We need a distance piece for a small robot's wheel axle, 50 a year. The axle is an M3 screw, clamped through the hull's side plate. Measured outwards from the plate's outer face, a 9 mm steel washer must be held with its inner side at 6.45 mm.

The screw passes the plate in a slot 3.3 mm high and 7.3 mm long. For track tension it may sit anywhere up to 2 mm either side of the slot's middle, so up to 5.65 mm of slot can lie open on one side of it. Moving track parts leave a radius of 14 mm free round the screw.

The joint stays tight for months at roughly 330 N, at room temperature. The wheel adds up to 9.8 N sideways, 12.1 mm out from the plate.

The length is fixed at 6.45 mm; the diameter is what I choose. With the screw at one end of its travel, the slot reaches 5.65 mm to one side. A spacer as wide as the washer, 4.5 mm in radius, would hang over the open slot there. The clamp would keep it from tipping: the wheel's 9.8 N × 12.1 mm is 119 N mm, and the plate above and below the slot gives 330 N × 3.7 mm, some 1,200 N mm, against it. But it would bear on only 33 mm² of the plate, at 10 MPa. At 13 mm across, less a 0.4 mm chamfer, it still bears out to 6.1 mm and spans the slot in every position, on 93 mm² at 3.6 MPa.

It stays clamped for months. The washer presses on about 51 mm², so 330 N gives some 6.5 MPa. I use PETG, which I expect to creep less than PLA here, and print it solid on one end so the load presses the layers together.

The bore is 3.2 mm for the M3 screw. The chamfers at both ends remove the printer's first-layer lip, so the faces sit flat.

The part in FreeCAD (millimetres):

```python
"""Axle spacer."""

import FreeCAD as App
import Part
from FreeCAD import Vector

M3_CLEAR_D = 3.2
WASHER_T = 0.8
LEAD_IN = 0.4
WHEEL_W = 9.4
TRACK_Y = 47.1  # the middle of each track and of its wheels
WHEEL_IN = TRACK_Y - WHEEL_W / 2
HULL_W = 70
SIDE_Y = HULL_W / 2
END_FLOAT = 0.3
SPACER_D = 13
BUSH_Y = WHEEL_IN - END_FLOAT / 2
SPACER_L = BUSH_Y - WASHER_T - SIDE_Y

# Stands on the side plate at z = 0, and holds the idler out in line with the sprocket
spacer = Part.makeCylinder(SPACER_D / 2, SPACER_L)
spacer = spacer.cut(Part.makeCylinder(M3_CLEAR_D / 2, SPACER_L + 2, Vector(0, 0, -1)))
rims = [e for e in spacer.Edges if isinstance(e.Curve, Part.Circle)]
spacer = spacer.makeChamfer(LEAD_IN, rims)

result = spacer
Part.show(result)
```
